- The spine of a 1.6 m reception robot. It stands on a deck and carries the shoulder beam, 728 mm above its foot.
- Datum: the middle of the foot; x across, y to the rear.
- Fixed to it on the way up, by pairs of plates on its left and right: foot brackets at 45 and 150 mm, a deck at 305, a speaker box at 494 and 522, a second deck at 628, and screen arms at 674 and 694.
- Plates in front and behind tie it to the beam, at 663 and 708.
- Cable looms climb behind it, from y = 35.
- Worst load: a 50 N push from any side at the shoulders, 893 mm above the foot.
- Dry, indoors. 20 needed a year.

Everything fastens to flat faces on four sides, and the push can come from anywhere, so I take a square tube: 40 x 40 x 3 mm in 6063-T6, sawn to 728 mm. It stays 15 mm clear of the looms.

The brackets hold it up to 150 mm. Above that the push makes 50 x 743 = 37 N m. Across the 6.6 mm bolt holes the section modulus is about 4,400 mm³, which gives 8 MPa, a small part of the alloy's yield. Stiffness matters more for a robot that should not sway: the tube's own bending moves the shoulders about 1 mm.

All fixings are M6 bolts right through the tube, so nothing is welded or threaded. Eight holes run across and two run fore and aft. Near the top they are staggered in height, and crossing bolts pass with at least 5 mm between them. One drilling jig places them all.

The model, in build123d:

```python
"""Column."""

from build123d import *

DECK_T = 3
UPPER_DECK_Z = 309
MIDDLE_DECK_Z = 592
WAIST_DECK_Z = 915
SPEAKER_BOLT_Z = (806, 834)
TUBE, TUBE_WALL = 40, 3
COLUMN_Z = UPPER_DECK_Z + DECK_T
BEAM_Z = 1040
GUSSET_BOLT_Z = (45, 150)
ANGLE_BOLT_H = 22
TEE_BOLTS = [(0, BEAM_Z - 65), (0, BEAM_Z - 20), (-32, BEAM_Z + TUBE / 2), (32, BEAM_Z + TUBE / 2)]
VESA_Z = 996
SCREEN_BOLT_Z = (-10, 10)
CLEAR = {2: 2.4, 2.2: 2.6, 2.9: 3.4, 3: 3.4, 3.5: 4, 4: 4.5, 5: 5.5, 6: 6.6, 8: 9}
CUT = Mode.SUBTRACT
X = Vector(1, 0, 0)
Y = Vector(0, 1, 0)


def rod(start, way, d, length):
    return Solid.make_cylinder(d / 2, length, Plane(Vector(start), z_dir=way))


def bore(starts, way, d, depth):
    """Flat-bottomed holes from these points, in the part that is being built."""
    add([rod(start, way, d, depth) for start in starts], mode=CUT)


COLUMN_L = BEAM_Z - COLUMN_Z
SIDE_BOLTS = [COLUMN_Z + z for z in GUSSET_BOLT_Z] + [z + DECK_T + ANGLE_BOLT_H for z in (MIDDLE_DECK_Z, WAIST_DECK_Z)] + [VESA_Z + z for z in SCREEN_BOLT_Z] + [*SPEAKER_BOLT_Z]


def square_tube(plane, length):
    with BuildSketch(plane, mode=Mode.PRIVATE) as tube:
        Rectangle(TUBE, TUBE)
        Rectangle(TUBE - 2 * TUBE_WALL, TUBE - 2 * TUBE_WALL, mode=CUT)
    extrude(tube.sketch, length)


with BuildPart() as column:
    square_tube(Plane.XY, COLUMN_L)
    bore([(-TUBE / 2, 0, z - COLUMN_Z) for z in SIDE_BOLTS], X, CLEAR[6], TUBE)
    bore([(x, -TUBE / 2, z - COLUMN_Z) for x, z in TEE_BOLTS[:2]], Y, CLEAR[6], TUBE)

result = column.part
```
